An encoder reads a small magnet on the tail of a motor shaft. The holder joins the two and keeps the magnet on the shaft's axis. The shaft is 8 mm across and stands 1.8 out of the motor's tail. The magnet is 6 across and 2 thick, and is magnetised across. The encoder's board lies 6 from the tail. On one motor a unit with a bore of 11 must slide off over the holder. The shaft runs at up to 1250 rpm, and the load is next to nothing. Three motors in each robot have this shaft, so 150 are needed a year.

If the magnet runs off centre, the angle reads wrong, so both seats are bored in one chucking: 8.02 for the shaft and 6.02 for the magnet. They meet in a step that rests on the shaft's end and sets the height.

The shaft bore is 1.5 deep, which leaves 0.3 to the motor's tail. The magnet's seat is 2 deep, so the magnet ends flush, 2.2 below the board. Outside, the holder is 10 across, with a wall of 1 round the shaft and 0.5 clear in the 11 bore.

Aluminium doesn't draw the magnet's field aside as steel would. There is no room for a set screw in 1.5 mm, and the load is tiny, so shaft and magnet are both glued.

CAD program (CadQuery, mm):

```python
"""Large magnet holder."""

import cadquery as cq

SLIP = 0.02
NEMA_23_SHAFT = 8
ENCODER_MAGNET = (6, 2)
HOLDER_D = 10
HOLDER_GRIP = 1.5
BORE_CHAMFER = 0.3
RIM_CHAMFER = 0.2


def holder_section(shaft):
    """It centres the magnet on the motor's tail: both bores are cut in one chucking, and meet at the shaft's end."""
    outer, grip, seat = HOLDER_D / 2, (shaft + SLIP) / 2, (ENCODER_MAGNET[0] + SLIP) / 2
    bottom, top = -HOLDER_GRIP, ENCODER_MAGNET[1]
    return (
        cq.Workplane("XZ")
        .polyline([
            (grip, 0),
            (grip, bottom + BORE_CHAMFER),
            (grip + BORE_CHAMFER, bottom),
            (outer - RIM_CHAMFER, bottom),
            (outer, bottom + RIM_CHAMFER),
            (outer, top - RIM_CHAMFER),
            (outer - RIM_CHAMFER, top),
            (seat + BORE_CHAMFER, top),
            (seat, top - BORE_CHAMFER),
            (seat, 0),
        ])
        .close()
    )


holder = holder_section(NEMA_23_SHAFT).revolve(360, (0, 0, 0), (0, 1, 0))

result = holder
```
